The two rear wheel mounts of a small race car need a tie across their tops, to keep them upright when a wheel lands hard and pushes along the tie with up to 36 N. Taking the car's centre line and the line through the mounts' screws as datum, each top is flat and has M2.5 threads at 39 and 47 mm from the centre, and ends at 52.5; behind the line, a towed arm between 2 mm left and 8 mm right of the centre swings up to within 5.4 mm of it at the tie's level. It is used indoors, and one is wanted a year.

This is a flat strut with four holes, so it is routed from 1.5 mm phenolic laminate, which needs no tool of its own and is half as heavy as aluminium.

The strip is 7 mm wide with round ends. Straight across, it would leave the towed arm 5.4 - 3.5 = 1.9 mm. The middle therefore jogs 7.5 mm forward, between 9 and 18 mm from the centre on each side, and the gap grows to about 9 mm.

The jog costs some bending: 36 N x 7.5 mm on a 7 x 1.5 section gives 22 MPa, and 3 MPa of direct pressure comes on top. Laminate bears that. Held flat by two screws at each end, the 78 mm between the inner screws would buckle at about 4π² x 13,800 / 78² = 90 N. Bends of 6 mm radius on the middle line avoid sharp inner corners.

Two Ø2.9 holes at each end hold the mounts square as well as apart.

The part in CadQuery (millimetres):

```python
"""Rear brace."""

import math

import cadquery as cq

SIDES = (-1, 1)  # left, right
BRACE_T = 1.5
CLEAR = {1.6: 1.8, 2: 2.2, 2.5: 2.9, 3: 3.2}  # clearance holes
REAR_FACE_Y = 52.5
BLOCK_X0 = 4.5
BLOCK_X1 = 11.5
BRACE_HOLES = (5.5, 13.5)  # in from the outer face
BRACE_W = BLOCK_X1 - BLOCK_X0
REAR_BRACE_BEND = (7.5, 9, 18)  # offset forward, from y, to y
BEND_R = 6  # along the middle of the brace

REAR_BRACE_SCREWS = [(0, s * (REAR_FACE_Y - inward)) for s in SIDES for inward in BRACE_HOLES]

offset, inner, outer = REAR_BRACE_BEND
end = REAR_FACE_Y - BRACE_HOLES[0]
half = BRACE_W / 2
# how far the corners of the edges sit from those of the middle line, along y
miter = half * math.tan(math.atan2(offset, outer - inner) / 2)

brace = (
    cq.Workplane("XY")
    .moveTo(half, -end)
    .lineTo(half, -outer + miter)
    .lineTo(half - offset, -inner + miter)
    .lineTo(half - offset, inner - miter)
    .lineTo(half, outer - miter)
    .lineTo(half, end)
    .threePointArc((0, end + half), (-half, end))
    .lineTo(-half, outer + miter)
    .lineTo(-half - offset, inner + miter)
    .lineTo(-half - offset, -inner - miter)
    .lineTo(-half, -outer - miter)
    .lineTo(-half, -end)
    .threePointArc((0, -end - half), (half, -end))
    .close()
    .extrude(BRACE_T)
)

# outside of the bends, then inside
brace = (
    brace.edges("|Z")
    .filter(lambda e: abs(e.Center().y) < outer + half)
    .filter(lambda e: e.Center().x > half - 0.1 or e.Center().x < -half - offset + 0.1)
    .fillet(BEND_R + half)
)
brace = (
    brace.edges("|Z")
    .filter(lambda e: abs(e.Center().y) < outer + half)
    .filter(lambda e: half - offset - 0.1 < e.Center().x < -half + 0.1)
    .fillet(BEND_R - half)
)

result = (
    brace.faces(">Z")
    .workplane(origin=(0, 0, 0))
    .pushPoints(REAR_BRACE_SCREWS)
    .hole(CLEAR[2.5])
)
```
